Four swinging arms on a gripper each carry a sucker that lifts slip sheets, and each arm must also bring the vacuum to it. Along the arm, from the swing shaft's axis, a hub offers a 16.1 mm bore from 36 to 60 mm, with an air passage behind it. The sucker's shoulder belongs at 560 mm; its hollow stem is M12 and 12 mm long. The joint in the hub is permanent and airtight. The rotary actuator gives 10 N m, which one arm may take alone if its sucker, whose lip is 612 mm out, catches on something. Vacuum is up to 0.8 bar. With four to a gripper, 4,000 are needed a year, and every gram comes off the payload.

If the arm is a tube, it is its own vacuum line and needs no hose along it. I take aluminium 6061-T6 tube of 16 mm outside and 10.2 mm bore, sawn to 524 mm.

The bore is chosen for the thread: 10.2 mm is the tap-drill size of M12, so the end is tapped 16 mm deep without drilling. Outside the thread 2 mm of wall remains.

The other end slides 24 mm into the hub with 0.1 mm of play, which retaining compound fills and seals.

If one sucker catches, the tube sees about 9 N m at the hub's mouth. Its section modulus is 336 mm³, so the stress is 27 MPa. A thinner wall would carry that too, but would leave no metal for the thread.

The part in CadQuery (millimetres):

```python
"""Picker arm. z = 0 is its end in the hub, 36 mm out from the swing shaft's axis; PICKER_ARM counts from the hub's back, 20 mm behind that axis, to the sucker's shoulder."""

import math
import cadquery as cq

PICKER_ARM = 580
COARSE = {12: 1.75}  # ISO 261


def drill_point(d):
    return d / 2 * math.tan(math.radians(20))


def tapped_hole(size, depth):
    """The tool for a tapped hole down from z = 0, with its tap drill's run-out and point."""
    core, end = size - COARSE[size], depth + 2 * COARSE[size]
    return (
        cq.Workplane("XZ")
        .polyline([
            (0, -end - drill_point(core)),
            (core / 2, -end),
            (core / 2, -depth),
            (size / 2, -depth),
            (size / 2, 2),
            (0, 2),
        ])
        .close()
        .revolve(360, (0, 0), (0, 1))
    )


PICKER_TUBE = 16, 10.2, PICKER_ARM - 56
outer, inner, length = PICKER_TUBE

result = (
    cq.Workplane("XY")
    .circle(outer / 2)
    .circle(inner / 2)
    .extrude(length)
    .cut(tapped_hole(12, 16).translate((0, 0, length)))
)
```
